The positive end of a 12 V battery needs one conductor that gathers three plates and comes out through the cover. Datum: the axis of the cover's hole, heights from the cell floor.

- Three lead lugs, 5 mm wide and 2.3 mm thick, stand in line at 1.55, 9.05 and 16.55 mm from the axis. They end at 82.2 mm. Separators reach up to 78.5 mm. End mats fill the cell from 2.65 mm behind the axis and from 20.75 mm ahead out to the walls; they reach up to 80.5 mm, and the conductor has to keep them down.
- The cover's guide starts at 83.5 mm. Its hole is 5.6 mm wide. Above it, from 84.5 mm, an 8.2 mm seat holds a 5 x 2 mm O-ring, which wants 10 to 30% squeeze.
- A brass tab, 0.8 mm thick with a 3.2 mm eye, is soldered on with its underside at 89.8 mm.
- Cell walls are 5.7 mm behind the axis, 23.8 mm ahead and 6.5 mm to one side. From 81.5 mm up, the cover's collar takes 1.45 mm of the room at each.

It carries 20 A for minutes and 70 A for 5 s, in acid. 500,000 a year; there are no lead welders.

Without welders, the joint to the lugs has to be cast: lead with 2% tin, poured round the lugs, with bar and post in one piece.

The bar is 25.4 x 8 x 2.5 mm, from 80.5 to 83 mm up. It buries 1.7 mm of each lug, stays 2 mm above the separators and passes 0.5 mm under the cover's guide. Its sides have 3° of draft to leave the mould. Its ends reach 1 mm over the end mats and clear the cover's collar by 0.6 mm.

The post is 5 mm across at the O-ring's seat. The gap of 1.6 mm squeezes the 2 mm ring by 20%. With 1° of draft it still has 18 mm² at its upper end, and 70 A for 5 s warms it by only about 11 K.

It ends in a shoulder at 89.8 mm, on which the tab rests. A 3 mm tip goes on through the eye and stands 0.6 mm proud of the tab for the solder.

The model, in CadQuery:

```python
"""Positive post.

The origin lies on the axis of the cover's hole at the bar's underside, 80.5 mm above the cell floor.
The constants for heights count from the case's underside, 2 mm below the cell floor.
"""

from math import radians, tan
import cadquery as cq

WIDTH = 65
BREAK = 0.4
DRAFT = 1
WALL = 2.5
PARTITION = 1
PITCH_X = (WIDTH - 2 * WALL + PARTITION) / 2
TERMINAL_X = 24.3
PLATE_H = 74
PLATE_Z = 4
POSITIVE_T, NEGATIVE_T, OVERPASTE = 2.5, 1.6, 0.1
FRAME = 1.2
GRID_DRAFT = 5
LUG_W = 5
LUG_TOP = 84.2
MAT_FITTED = 1.7
STEP = (POSITIVE_T + NEGATIVE_T) / 2 + MAT_FITTED
POSITIVES = [k * STEP for k in (-2, 0, 2)]
STRAP_Z, STRAP_T, STRAP_W, STRAP_L, STRAP_R, STRAP_DRAFT = 82.5, 2.5, 8, 25.4, 0.6, 3
POST_D, POST_Z, TIP_D, TIP_H = 5, 91.8, 3, 1.4
SEAT_Z = 86.5
STRAP_X = TERMINAL_X - PITCH_X / 2


def lean(height, angle):
    return height * tan(radians(angle))


def lug(thickness):
    """A piece of a grid, with draft from its middle plane."""
    bottom, top = PLATE_Z + PLATE_H - FRAME / 2 - STRAP_Z, LUG_TOP - STRAP_Z
    return (
        cq.Workplane("YZ")
        .center(0, (bottom + top) / 2)
        .rect(LUG_W, top - bottom)
        .extrude(thickness / 2 - OVERPASTE, taper=GRID_DRAFT)
        .mirror("YZ", union=True)
    )


def post():
    shoulder, ring = POST_Z - STRAP_Z, SEAT_Z - STRAP_Z
    shoulder_r = POST_D / 2 - lean(shoulder - ring, DRAFT)
    return (
        cq.Workplane("XZ")
        .polyline([
            (0, 0),
            (POST_D / 2 + lean(ring, DRAFT), 0),
            (shoulder_r + lean(BREAK, DRAFT), shoulder - BREAK),
            (shoulder_r - BREAK, shoulder),
            (TIP_D / 2, shoulder),  # the tip takes the tab's eyelet
            (TIP_D / 2 - lean(TIP_H, STRAP_DRAFT), shoulder + TIP_H),
            (0, shoulder + TIP_H),
        ])
        .close()
        .revolve(360, (0, 0, 0), (0, 1, 0))
        .faces(">Z").edges().fillet(STRAP_R)
    )


def strap():
    """A bar cast round the row of lugs."""
    plan = cq.Sketch().rect(STRAP_L, STRAP_W).vertices().fillet(STRAP_R)
    return (
        cq.Workplane("XY", origin=(STRAP_X, 0, 0))
        .placeSketch(plan)
        .extrude(STRAP_T, taper=STRAP_DRAFT)
    )


casting = strap().union(post())
for x in POSITIVES:
    casting = casting.cut(lug(POSITIVE_T).translate((STRAP_X + x, 0, 0)))

result = casting
```
